A wafer flipper turns each gripper head half a turn and back. This part sits on the head's spindle and ends the swing if a limit sensor fails.

- Datum: spindle axis and the outer face of the bearing wall, lengths outward.
- Spindle: 25 mm diameter, with two flats 23 mm apart that start at 5.5 mm. They lie horizontal at both ends of the swing.
- A pulley hub, 36 mm across, begins at 8 mm. A ring spacer fills the length left behind this part, and a nut clamps the stack.
- Two rubber sleeves, 9 mm in diameter and reaching to 10 mm, stand 38.5 mm from the axis, one on each side, 18.3° below the horizontal.
- The swing passes over the top. Contact comes 4° beyond each level position, within 2°.
- Torque at the head: up to 1.8 N m.
- Free radius: 50 mm.
- Clean room; 80 a year.

All the work happens in one plane: a keyed hole takes the torque and an arm meets the rubber. So the part is a flat profile, laser-cut from 1.9 mm 304 stainless sheet. That thickness sits wholly on the flats, which leave 2.5 mm before the pulley.

The hole is 25.3 mm across, with flats 23.3 mm apart. It needs no screw of its own, and its play of about 1.8° stays within the 2° allowed.

The arm is 10 mm wide. It touches a sleeve when their centre lines are asin(9.5 / 38.5) = 14.3° apart, which is 4° past level. Contact lies 37.3 mm out. The arm therefore reaches 42 mm, so that its straight edge meets the rubber and not its rounded corner.

The push is 1.8 N m / 37.3 mm = 48 N. Where the arm's parallel part begins, 16 mm further in, this bends it with 48 × 16 / 31.7 mm³ = 24 MPa. Radii of 6 mm lead into the 36 mm hub.

CAD program (OpenSCAD, mm):

```openscad
// Stop dog. Its arm meets a stop sleeve if the head runs past a limit sensor.
// z = 0 is its face toward the bearing wall, 6.1 mm out from that wall; z points outward.

$fn = 96;

B6805_BORE = 25;
HEAD_PULLEY_HUB = 36;
DOG_R = 42;
DOG_W = 10;
DOG_T = 1.9;
SPINDLE_FLATS = 23;
KEYED_PLAY = 0.3;
CORNER_R = 2;
FILLET_R = 6;
eps = 0.01;

// It fits the flip spindle's two flats either way round.
module keyed_bore() {
    intersection() {
        circle(d = B6805_BORE + KEYED_PLAY);
        square([HEAD_PULLEY_HUB, SPINDLE_FLATS + KEYED_PLAY], center = true);
    }
}

module arm() {
    offset(r = CORNER_R) offset(delta = -CORNER_R)
        translate([0, -DOG_W / 2]) square([DOG_R, DOG_W]);
}

module plan() {
    // Fillets where the arm meets the hub
    offset(r = -FILLET_R) offset(delta = FILLET_R) {
        circle(d = HEAD_PULLEY_HUB);
        arm();
    }
}

difference() {
    linear_extrude(DOG_T) plan();
    translate([0, 0, -eps]) linear_extrude(DOG_T + 2 * eps) keyed_bore();
}
```
